Two fingers in every breaker, one on the contact shaft and one on the trip bar, each report their position by pressing a microswitch. Between finger and switch we need a piece that can be set to a gauge: 12,000 a year.

Measure from the finger's face. The finger is 8 mm thick with an M4 thread through it, and only its back can be reached for setting. The switch's case begins 5.6 mm away. Its plunger, 3.2 mm across, stands 2.8 mm out of the case when free and can go in 2.2; at rest it should be pressed in by 1.7. It needs 0.5 N.

The switch sits in the breaker's lid. As the lid closes, the free plunger arrives sideways, square to the thread's axis, and must not catch. The piece works in an opening of the lid 11.2 mm wide, whose top is 5.15 mm from the thread's axis. Air inside is warm and dry.

A plain screw end would catch the free plunger from the side as the lid closes. So this screw has a conical head that the plunger can climb.

The head's flat tip stands 4.5 mm from the finger, which presses the plunger in by the 1.7 mm wanted. From this flat, 3 mm across, a cone falls back at 35° to a rim of 10 mm. It is 3.5 × tan 35° = 2.45 mm deep, so the free plunger passes the rim with 0.75 mm to spare and is then pushed in gradually. A rim of 10 mm also fits under the opening's top, 5.15 mm from the axis.

The head is 3.2 mm high, which leaves 1.3 mm behind it. The rolled thread stops 0.7 mm short of the head, so the screw can be set inward by 0.6 mm. Over all the screw is 12 mm long, so its tail ends 0.5 mm inside the finger's back, where a slot of 0.6 mm takes the screwdriver.

Head and shank are formed from C10C wire and the M4 thread is rolled: at 12,000 a year that wastes less steel than turning down from 10 mm bar. Zinc plating follows.

The model, in build123d:

```python
"""Signal adjuster. Its flat tip lies at z = 0, 4.5 mm out from the finger's face, and z points to the switch."""

from math import radians, tan
from build123d import *

ADJUSTER_D = 4
ADJUSTER_L = 12
ADJUSTER_HEAD, ADJUSTER_FLAT, ADJUSTER_RAMP = (10, 3.2), 3, 35  # its head's cone pushes the switch's plunger in as the lid goes on
ADJUSTER_SLOT = (0.6, 1.2)


def outline(points):
    """A polygon of (x, y) corners; a third number rounds that corner."""
    with BuildSketch() as sketch:
        Polygon(*[p[:2] for p in points], align=None)
        for x, y, radius in (p for p in points if len(p) == 3):
            fillet(sketch.vertices().sort_by_distance((x, y, 0))[0], radius)
    return sketch.sketch


def pads(places, width, height, radius=0):
    with BuildSketch() as sketch:
        with Locations(*places):
            RectangleRounded(width, height, radius) if radius else Rectangle(width, height)
    return sketch.sketch


def front(z, sketch):
    """The sketch's faces at depth z, looking to the front."""
    return (Plane.XY.offset(z) * sketch).faces()


def spun(profile):
    """The half section of a round piece, from corners of (radius, z)."""
    return (Plane.XZ * outline(profile)).faces()


def signal_adjuster_profile(shank=ADJUSTER_D):
    (head, height), flat = ADJUSTER_HEAD, ADJUSTER_FLAT / 2
    cone = (head / 2 - flat) * tan(radians(ADJUSTER_RAMP))
    return [(0, -ADJUSTER_L), (shank / 2, -ADJUSTER_L), (shank / 2, -height), (head / 2, -height), (head / 2, -cone), (flat, 0), (0, 0)]


with BuildPart() as adjuster:
    revolve(spun(signal_adjuster_profile()), Axis.Z)
    extrude(front(-ADJUSTER_L, pads([(0, 0)], 2 * ADJUSTER_D, ADJUSTER_SLOT[0])), ADJUSTER_SLOT[1], mode=Mode.SUBTRACT)

result = adjuster.part
```
